A small robot car for schools needs a top plate for its panning head, display and lamps. It's also where a hand will lean. Positions are in mm from the car's centre, x to the left, y to the rear.

1. Four M3 posts carry it at (±49.5, -18) and (±53.5, 40.5).
2. A servo case hangs through it, x = ±6.1, y = -16.7 to 6.1, with the head's leads dropping behind. Its M3 supports stand at (±14, -9).
3. 10 mm lamps shine up at (±43.5, -41). Their boards hang from M2 screws at (±41.5, -22.4) and (±27, -32.2).
4. Display: M2 at (±11.5, 18.5) and (±11.5, 41.5). Its lead goes down at (0, 42), with a 13 x 5.3 plug.
5. An infrared receiver, 5 x 4, looks up at (-3, 61); M2 at (±23, 59).
6. 50 N downward at (0, 15).
7. 2,000 a year, used indoors.
8. A strap can be threaded through at each side, at (±34, 1).

The hand load decides the thickness and the shape of the main opening. Between the rear posts the plate spans 107 mm, so 50 N gives 50 x 107 / 4 = 1,340 N mm. I choose 3 mm acrylic, laser cut as a 145 mm disc. Along the centre line the openings leave 97.5 mm of sheet, and the mean stress is 9 MPa. The load stands at the edge of the servo opening, though, so I also let the 43 mm of sheet behind it carry everything: 1,340 / (43 x 3² / 6) = 21 MPa, or about 42 MPa if the opening's round end doubles it. Acrylic breaks at about 70 MPa, so 3 mm holds.

The servo opening ends at y = 14.5, right beside the load. I close it with a full 7 mm radius, because a corner there would start a crack. It is 14 mm wide, 0.9 mm clear on each side of the case, and leaves 8.4 mm behind it for the leads.

The lamps get 12 mm holes. The display's plug passes a 15 x 8 slot, and the receiver looks through a 10 x 7 window. Screw holes are 3.2 and 2.2 mm. There is also a 3 x 32 slot at each side.

The model, in CadQuery:

```python
"""Upper deck."""

import cadquery as cq

M3_HOLE = 3.2
M2_HOLE = 2.2
DECK_D = 145
DECK_T = 3
STRAP_SLOT_X, STRAP_SLOT_Y, STRAP_SLOT_L, STRAP_SLOT_W = 34, 1, 32, 3
OPENING_W, OPENING_FRONT, OPENING_REAR, OPENING_R = 14, -18, 14.5, 2.5  # for the servo's case and the head's leads
POSTS = [(side * x, y) for x, y in ((49.5, -18), (53.5, 40.5)) for side in (1, -1)]
LAMP_X = 43.5
LAMP_Y = -41
LAMP_TURN = 34
LAMP_HOLE = 12
LAMP_SCREWS = [(-8.75, 16.5), (8.75, 16.5)]
IR_Y = 59
IR_HOLES = [(-23, 0), (23, 0)]
IR_EYE = (3, 2)
OLED_Y = 30
OLED_PITCH = 23
OLED_SOCKET = 12
OLED_HOLES = [(i * OLED_PITCH / 2, OLED_Y + k * OLED_PITCH / 2) for i in (1, -1) for k in (1, -1)]
PLATE_FEET = [(-14, -9), (14, -9)]


def shifted(points, by):
    return [(x + by[0], y + by[1]) for x, y in points]


def lamp_plane(side):
    return cq.Workplane("XY").transformed(offset=(side * LAMP_X, LAMP_Y, 0), rotate=(0, 0, side * LAMP_TURN))


def rounded_window(x, y, width, length, radius):
    return (
        cq.Workplane("XY")
        .center(x, y)
        .rect(width, length)
        .extrude(DECK_T)
        .edges("|Z")
        .fillet(radius)
    )


# the servo's case sinks through and the head's leads run behind it; a full round at mid-span leaves no notch
opening = (
    cq.Workplane("XY")
    .moveTo(-OPENING_W / 2, OPENING_FRONT)
    .lineTo(OPENING_W / 2, OPENING_FRONT)
    .lineTo(OPENING_W / 2, OPENING_REAR - OPENING_W / 2)
    .threePointArc((0, OPENING_REAR), (-OPENING_W / 2, OPENING_REAR - OPENING_W / 2))
    .close()
    .extrude(DECK_T)
    .edges("|Z and <Y")
    .fillet(OPENING_R)
)

deck = (
    cq.Workplane("XY")
    .circle(DECK_D / 2)
    .pushPoints(POSTS + PLATE_FEET)
    .circle(M3_HOLE / 2)
    .pushPoints(OLED_HOLES + shifted(IR_HOLES, (0, IR_Y)))
    .circle(M2_HOLE / 2)
    .extrude(DECK_T)
)
for side in (1, -1):
    deck = deck.cut(rounded_window(side * STRAP_SLOT_X, STRAP_SLOT_Y, STRAP_SLOT_W, STRAP_SLOT_L, 1))
    deck = deck.cut(
        lamp_plane(side)
        .circle(LAMP_HOLE / 2)
        .pushPoints(LAMP_SCREWS)
        .circle(M2_HOLE / 2)
        .extrude(DECK_T)
    )
deck = deck.cut(opening)
# the display's lead passes, plug first
deck = deck.cut(rounded_window(0, OLED_Y + OLED_SOCKET, 15, 8, OPENING_R))
# the infrared receiver looks up through the deck
deck = deck.cut(rounded_window(-IR_EYE[0], IR_Y + IR_EYE[1], 10, 7, 1.5))

result = deck
```
